Deep in a micropipette's shaft, a rubber seal grips a thin piston. This part uses the plunger's return spring to hold the seal down. Heights are from the seal's top face.

- Seal: a ring 3.6 mm across with a 1.9 mm hole.
- Return spring: 4.7 mm inside and 5.5 mm outside, with its lower end at 28.4 mm. It pushes down with 1.2 to 2.4 N and needs centring.
- Piston: 1.012 mm across. It slides 15.2 mm through the middle and needs guiding close to the seal.
- Surrounding bore: 3.6 mm up to 1 mm, 4.1 mm at 17.4 mm, and 5.9 mm from 23.4 mm upward. Everything is loaded from above.
- At full press the plunger comes down to 31.2 mm.
- Users take it out for cleaning, and it is autoclaved at 121 °C. Make 20,000 a year.

The spring ends 28.4 mm above the seal, so the retainer is a long tube with a flange for the spring at its top. PVDF slides well on the piston and stands the steam. It is injection moulded on one core pin, held at both ends so that the long, thin pin stays central.

The foot is 3.3 mm across and drops freely into the 3.6 mm bore. It covers the seal's ring from the 1.9 mm hole outward, 5.7 mm², so 2.4 N presses the rubber at 0.4 MPa.

The hole is 1.24 mm at the foot, 0.11 mm a side round the piston, and that guides it just above the lip. From there it widens to 1.8 mm at the flange and 2.6 mm at the mouth, which leads the piston in. The outside widens with it, so the tube's wall stays about 1 mm.

A flange 5.7 mm across carries the coils. A spigot 1.5 mm high centres them, and ends 1.3 mm below the lowered plunger.

CAD program (CadQuery, mm):

```python
"""Seal retainer. Carries the return spring's force down to the seal, and guides the thin piston."""

import cadquery as cq

SEAL_Z = -40
SEAL_H = 2.6
RETAINER_R = 2.85
RETURN_SEAT_Z = -9
SPRING_GUIDE = 2.2


seat = RETURN_SEAT_Z - SEAL_Z - SEAL_H
retainer = (
    cq.Workplane("XZ")
    .polyline([
        (0.62, 0),
        (1.65, 0),
        (1.9, seat - 1.2),
        (RETAINER_R, seat - 1.2),
        (RETAINER_R, seat),
        (SPRING_GUIDE, seat),
        (SPRING_GUIDE - 0.15, seat + 1.5),
        (1.3, seat + 1.5),
        (0.9, seat),
    ])
    .close()
    .revolve(360, (0, 0, 0), (0, 1, 0))
)

result = retainer
```
